- Job: carry a robot's wrist from its elbow. Datum: elbow axis and the arm's mid-plane; left is the motor side.
- Elbow reducer: flange Ø325 seats on the mid-plane from the right, body Ø275, sixteen M12 on Ø301. Its motor face is 95 mm left: pilot Ø180, four M12 on Ø215.
- Wrist axis: parallel, 1,220 mm away. Reducer flange Ø222 seats 20 mm left of the mid-plane, body Ø186, twelve M8 on Ø205. Motor face 95 mm left: pilot Ø110, four M8 on Ø130.
- Conduits of Ø46, Ø66 and Ø46 end on the right flank; motor cables leave on the left.
- A Ø50 stop post on the link arm, 221 mm from the elbow axis, must be met just beyond 0° and 155°.
- Load: 180 kg at 280 mm beyond the wrist axis, plus a 55 kg wrist; 12.25 kNm peak at the elbow.
- Both gears run in oil.
- 150 a year.

Two gear housings and a stiff beam between them make one hollow casting. Ductile iron suits the screw threads and the shock of the stops, and sand casting suits 150 a year.

The body is 360 mm high at the elbow and 264 mm at the wrist, following the two reducers, and slimmer between them. Walls are 11 mm. The cable room stops short of both drums, so solid walls separate it from the oil. The side faces draft 2° from a parting through both axes.

Each reducer drops in from the right onto a flat seat with a 14 mm pilot. Each motor seats from the left on the same axis, so each pair of bores can be machined in line.

On the right flank three flat pads take the conduit ends. On the left two 64 mm openings let the motor cables out. Two lugs near the elbow, one above and one below, meet the stop post at the ends of travel. The upper lug and a second pad on top also have M10 threads.

CAD program (CadQuery, mm):

```python
"""Forearm."""

import math
import cadquery as cq


class Reducer:
    def __init__(self, flange, body, length, seat, circle, count, screw, motor):
        self.flange, self.body, self.length, self.seat = flange, body, length, seat
        self.circle, self.count, self.screw, self.motor = circle, count, screw, motor


class Motor:
    def __init__(self, pilot, circle, screw, shaft):
        self.pilot, self.circle, self.screw, self.shaft = pilot, circle, screw, shaft


class Hose:
    def __init__(self, d, flange):
        self.d, self.flange = d, flange


class Bore:
    def __init__(self, plane, d, depth, tap=0, tap_depth=0):
        self.plane, self.d, self.depth, self.tap, self.tap_depth = plane, d, depth, tap, tap_depth


class Seat:
    def __init__(self, plane, d, high, lead=False):
        self.plane, self.d, self.high, self.lead = plane, d, high, lead


ARM_LENGTH = 1220
DRAFT = 2
STOCK = 4
PILOT_PLAY = 0.06
LEAD_IN = 1
JIG_HOLE = 6.6
CORD_SEAT = 2.4
PITCH = {3: 0.5, 4: 0.7, 5: 0.8, 6: 1, 8: 1.25, 10: 1.5, 12: 1.75, 16: 2, 20: 2.5, 24: 3}
HEAD = {3: 5.5, 4: 7, 5: 8.5, 6: 10, 8: 13, 10: 16, 12: 18, 16: 24, 20: 30, 24: 36}
A3_GEAR = Reducer(flange=325, body=275, length=135, seat=105, circle=301, count=16, screw=12, motor=200)
A5_GEAR = Reducer(flange=222, body=186, length=95, seat=65, circle=205, count=12, screw=8, motor=140)
A3_FACE = -105
A5_FACE = -45
LARGE = Motor(pilot=180, circle=215, screw=12, shaft=32)
SMALL = Motor(pilot=110, circle=130, screw=8, shaft=24)
MOTOR_SPIGOT = 4
FOREARM_ROWS = [(0, -98, 102, -180, 180, 8, 30), (230, -97, 102, -152, 176, 36, 45), (450, -92, 101, -116, 158, 62, 62), (680, -82, 100, -98, 132, 64, 64),
                (900, -62, 100, -92, 108, 56, 60), (1060, -42, 100, -108, 114, 30, 45), (ARM_LENGTH, -38, 101, -132, 132, 8, 30)]
FOREARM_WALL = 11
SECTIONS = 15
THICK_HOSE, THIN_HOSE = Hose(d=66, flange=112), Hose(d=46, flange=88)
GROMMET_HOLE = 64


def up(x=0, y=0, z=0):
    return cq.Plane((x, y, z), (1, 0, 0), (0, 0, 1))


def down(x=0, y=0, z=0):
    return cq.Plane((x, y, z), (1, 0, 0), (0, 0, -1))


def left(x=0, y=0, z=0):
    return cq.Plane((x, y, z), (1, 0, 0), (0, 1, 0))


def right(x=0, y=0, z=0):
    return cq.Plane((x, y, z), (1, 0, 0), (0, -1, 0))


def front(x=0, y=0, z=0):
    return cq.Plane((x, y, z), (0, 1, 0), (1, 0, 0))


def offset(plane, d):
    return cq.Plane(plane.origin + plane.zDir * d, plane.xDir, plane.zDir)


def polar(r, angle):
    return r * math.cos(math.radians(angle)), r * math.sin(math.radians(angle))


def ring(d, count):
    """Points on a bolt circle; they straddle the x axis."""
    return [polar(d / 2, 180 / count + 360 * k / count) for k in range(count)]


def on_drum(x, y, z, r, angle):
    """A place on the rim of a drum about the y axis."""
    c, s = polar(1, angle)
    return cq.Plane((x + r * c, y, z + r * s), (0, 1, 0), (c, 0, s))


def spots(plane, points):
    return [cq.Plane(plane.toWorldCoords(p), plane.xDir, plane.zDir) for p in points]


def tapped(plane, m, depth, points=((0, 0),), drilled=None, fine=0):
    pitch = fine or PITCH[m]
    return [Bore(p, round(m - pitch + 0.01, 1), drilled or depth + math.ceil(2.2 * pitch), m, depth) for p in spots(plane, points)]


def turned(profile, plane):
    """A solid of revolution about the plane's normal, from (radius, height) corners."""
    section = cq.Plane(plane.origin, plane.xDir, -plane.yDir)
    return cq.Workplane(section).polyline(profile).close().revolve(360, (0, 0), (0, 1))


def rod(d, start, end, plane):
    return cq.Workplane(offset(plane, start)).circle(d / 2).extrude(end - start)


def drill(body, bores):
    """Drilled holes with their points; tapped ones stand at the major diameter, with a countersink."""
    tools = cq.Workplane()
    for b in bores:
        mouth = [(b.tap / 2 + 0.4, 0), (b.tap / 2, -0.4), (b.tap / 2, -b.tap_depth), (b.d / 2, -b.tap_depth)] if b.tap else [(b.d / 2, 0)]
        tools = tools.add(turned([(0, 0), *mouth, (b.d / 2, -b.depth), (0, -b.depth - 0.3 * b.d)], b.plane))
    return body.cut(tools)


def machine(body, seats):
    """Round faces and pilots, each from its floor outward."""
    for s in seats.values():
        mouth = [(s.d / 2, s.high - LEAD_IN), (s.d / 2 + LEAD_IN + 0.5, s.high + 0.5), (0, s.high + 0.5)] if s.lead else [(s.d / 2, s.high), (0, s.high)]
        body = body.cut(turned([(0, 0), (s.d / 2, 0), *mouth], s.plane))
    return body


def rounded(plane, corners):
    """A closed outline on the plane from (x, y, radius) corners."""
    points, ends = [cq.Vector(x, y, 0) for x, y, _ in corners], []
    for k, (p, (*_, r)) in enumerate(zip(points, corners)):
        a, b = (points[k - 1] - p).normalized(), (points[(k + 1) % len(points)] - p).normalized()
        half = a.getAngle(b) / 2
        ends.append((p + a * (r / math.tan(half)), p + (a + b).normalized() * (r / math.sin(half) - r), p + b * (r / math.tan(half))) if r else (p, None, p))
    outline = cq.Workplane(plane).moveTo(ends[0][0].x, ends[0][0].y)
    for k, (start, middle, end) in enumerate(ends):
        if k:
            outline = outline.lineTo(start.x, start.y)
        if middle is not None:
            outline = outline.threePointArc((middle.x, middle.y), (end.x, end.y))
    return outline.close()


def half_of(y0, y1, z, low, high):
    """The corners of a cast section on one side of the parting, drafted from z = 0."""
    lean = abs(z) * math.tan(math.radians(DRAFT))
    return [(y1, 0, 0), (y1 - lean, z, high), (y0 + lean, z, low), (y0, 0, 0)]


def slice_of(x, y0, y1, z0, z1, low, high):
    """A cast section across x, drafted both ways from z = 0. Its two radii lie at the ends of the joint's axis."""
    return rounded(front(x), half_of(y0, y1, z1, low, high) + half_of(y0, y1, z0, low, high)[2:0:-1]).val()


def eased(rows, start, end, count):
    """Rows at even steps from start to end, on curves through the given ones that run level into both joints."""
    rates = [[(v - u) / (b[0] - a[0]) for u, v in zip(a, b)] for a, b in zip(rows, rows[1:])]
    slopes = [[0] * 7, *([2 * p * q / (p + q) if p * q > 0 else 0 for p, q in zip(a, b)] for a, b in zip(rates, rates[1:])), [0] * 7]
    for i in range(count):
        x = start + (end - start) * i / (count - 1)
        k = min(sum(r[0] <= x for r in rows), len(rows) - 1) - 1
        h = rows[k + 1][0] - rows[k][0]
        t = (x - rows[k][0]) / h
        yield [x] + [(1 + 2 * t) * (1 - t) ** 2 * a + t * (1 - t) ** 2 * h * p + t * t * (3 - 2 * t) * b + t * t * (t - 1) * h * q
                     for a, b, p, q in zip(rows[k], rows[k + 1], slopes[k], slopes[k + 1])][1:]


def skin(rows):
    """A link's outer body: a loft through its rows, and half a drum round the joint at each end."""
    body = cq.Workplane(obj=cq.Solid.makeLoft([slice_of(*r) for r in eased(rows, rows[0][0], rows[-1][0], SECTIONS)]))
    for (x, y0, y1, _, z1, low, high), way in ((rows[0], -1), (rows[-1], 1)):
        body = body.union(rounded(front(x), half_of(y0, y1, z1, low, high)).revolve(180, (0, 0), (way, 0)))
    return body


def room(rows, wall, start, end):
    """The hollow inside a link."""
    inner = [(x, y0 + wall, y1 - wall, z0 + wall, z1 - wall, max(low - wall, 6), max(high - wall, 6)) for x, y0, y1, z0, z1, low, high in rows]
    return cq.Workplane(obj=cq.Solid.makeLoft([slice_of(*r) for r in eased(inner, start, end, SECTIONS)]))


def gabled(body, plane):
    """The body, ended at the plane by two faces that are drafted from the parting."""
    x, y, _ = plane.origin.toTuple()
    for way in (1, -1):
        end = cq.Plane((x, y, 0), (1, 0, 0), plane.zDir + cq.Vector(0, 0, way * math.tan(math.radians(DRAFT))))
        body = body.cut(cq.Workplane(end).rect(4000, 1000).extrude(200))
    return body


def pad(plane, d, deep):
    """A cast boss, with stock, on the right flank of a link; it widens toward the parting at z = 0."""
    x, y, z = plane.origin.toTuple()
    lean, way = (abs(z) + d / 2) * math.tan(math.radians(DRAFT)), math.copysign(1, z)
    corners = [(d / 2 + lean, 0, 0), (d / 2, z + way * d / 2, d / 2 - 1), (-d / 2, z + way * d / 2, d / 2 - 1), (-d / 2 - lean, 0, 0),
               (-d / 2 + 2, -way * d / 2, d / 2 - 4), (d / 2 - 2, -way * d / 2, d / 2 - 4)]
    boss = rounded(right(x, y + deep), corners).extrude(deep + 20)
    return gabled(boss, offset(plane, 2 + lean))


def lump(plane, corners, high, edge):
    """A drafted boss that stands on the parting, from (x, y, radius) corners."""
    boss = rounded(plane, corners).extrude(high, taper=DRAFT)
    return boss.faces(cq.selectors.DirectionMinMaxSelector(plane.zDir)).edges().fillet(edge)


def oblong(x0, x1, y0, y1, r):
    return [(x0, y0, r), (x1, y0, r), (x1, y1, r), (x0, y1, r)]


def case_seats(name, gear, motor, plane, high):
    """What a casting offers a reducer's case and the coaxial motor; the plane is the output face."""
    toward = lambda z: cq.Plane(offset(plane, z).origin, plane.xDir, -plane.zDir)
    seats = {f"{name} case": Seat(toward(gear.seat), gear.flange + 4, high), f"{name} pilot": Seat(toward(gear.seat + 14), gear.body + PILOT_PLAY, 14, True)}
    return seats | motor_seats(name, motor, offset(plane, gear.motor))


def motor_seats(name, motor, plane):
    deep = MOTOR_SPIGOT + CORD_SEAT
    return {f"{name} motor": Seat(plane, motor.circle + 2 * HEAD[motor.screw], 12), f"{name} motor pilot": Seat(offset(plane, -deep), motor.pilot + PILOT_PLAY, deep, True)}


def drive_holes(seats, name, gear, motor):
    return (tapped(seats[f"{name} case"].plane, gear.screw, 2 * gear.screw, ring(gear.circle, gear.count))
            + tapped(seats[f"{name} motor"].plane, motor.screw, motor.screw + 8, ring(motor.circle, 4)))


FOREARM_OUTLETS = [left(500, 101), left(940, 100)]  # for the motor cables
FOREARM_GLANDS = {"elbow gland": (right(400, -96, 105), THIN_HOSE), "main gland": (right(600, -90, 68), THICK_HOSE), "wrist gland": (right(790, -78, 50), THIN_HOSE)}
FOREARM_SEATS = {**case_seats("A3", A3_GEAR, LARGE, left(0, A3_FACE), 8), **case_seats("A5", A5_GEAR, SMALL, left(ARM_LENGTH, A5_FACE), 8),
                 **{name: Seat(p, hose.flange + 4, 12) for name, (p, hose) in FOREARM_GLANDS.items()},
                 **{f"{name} way": Seat(offset(p, -52), hose.d - 4, 53) for name, (p, hose) in FOREARM_GLANDS.items()}}
FOREARM_PLUGS = [on_drum(0, 48, 0, 180, a) for a in (105, -112.5)] + [on_drum(ARM_LENGTH, 56, 0, 132, a) for a in (60, -60)]
FOREARM_GAUGES = [on_drum(0, 20, 0, 180, -135), on_drum(ARM_LENGTH, 45, 0, 132, -90)]
FOREARM_JIG = [Bore(p, JIG_HOLE, 85) for x, z in ((280, 122), (280, -95), (1035, 62), (1035, -60)) for p in (right(x, -102, z), left(x, 104, z))]  # for the fixture's screws
LOAD_PAD_TOP = 205
FOREARM_HOLES = (drive_holes(FOREARM_SEATS, "A3", A3_GEAR, LARGE) + drive_holes(FOREARM_SEATS, "A5", A5_GEAR, SMALL)
                 + [b for p, hose in FOREARM_GLANDS.values() for b in tapped(p, 6, 10, ring(hose.flange - 14, 4))]
                 + [b for p in FOREARM_PLUGS for b in tapped(p, 16, 14, drilled=42, fine=1.5)] + [b for p in FOREARM_GAUGES for b in tapped(p, 12, 12)]
                 + tapped(up(z=LOAD_PAD_TOP), 10, 16, [(-112, -66), (-112, 62), (215, -20), (215, 40)]))


def forearm_outside():
    arm = skin(FOREARM_ROWS)
    for plane, hose in FOREARM_GLANDS.values():
        arm = arm.union(pad(plane, hose.flange, 55))
    arm = arm.union(lump(up(), [(-176, -36, 14), (-145, -36, 3), (-145, -94, 14), (-84, -94, 14), (-84, 92, 14), (-176, 92, 14)], LOAD_PAD_TOP, 5))  # rear load pad and A3 stop
    arm = arm.cut(cq.Solid.makeLoft([rounded(up(z=z), oblong(-190, -128 + e, -12 - e, 50 + e, 8)).val() for z, e in ((158, 0), (LOAD_PAD_TOP + 1, 3))]))
    arm = arm.union(lump(up(), oblong(180, 250, -52, 72, 18), LOAD_PAD_TOP, 5))  # front load pad
    return arm.union(lump(down(), oblong(120, 175, 40, 93, 14), 212, 5))  # A3 stop, folded


def forearm_openings():
    drums = [gabled(turned([(0, face - 40), (g.flange / 2 + 5, face - 40), (g.flange / 2 + 5, face + g.seat - STOCK), (g.body / 2 - STOCK, face + g.seat - STOCK),
                            (g.body / 2 - STOCK, face + g.seat + 13), (g.body / 2 + 3, face + g.seat + 13), (g.body / 2 + 3, face + g.length + 6),
                            (g.body / 2 + 16, face + g.length + 12), (g.body / 2 + 12, face + g.motor - roof), (m.shaft + 4, face + g.motor - roof),
                            (m.shaft + 4, 150), (0, 150)], left(x)), right(0, face - 30))
             for g, m, x, face, roof in ((A3_GEAR, LARGE, 0, A3_FACE, 30), (A5_GEAR, SMALL, ARM_LENGTH, A5_FACE, 23))]
    return [gabled(s, left(0, 145)) for s in drums + [rod(GROMMET_HOLE, -40, 50, p) for p in FOREARM_OUTLETS]]


def forearm_core():
    core = room(FOREARM_ROWS, FOREARM_WALL, 120, 1135)
    core = core.cut(rod(360, -150, 150, left())).cut(rod(256, -150, 150, left(ARM_LENGTH)))
    for opening in forearm_openings():
        core = core.union(opening)
    return core


arm = forearm_outside().cut(forearm_core())
arm = machine(arm, FOREARM_SEATS)
arm = drill(arm, FOREARM_HOLES + FOREARM_JIG)

result = arm
```
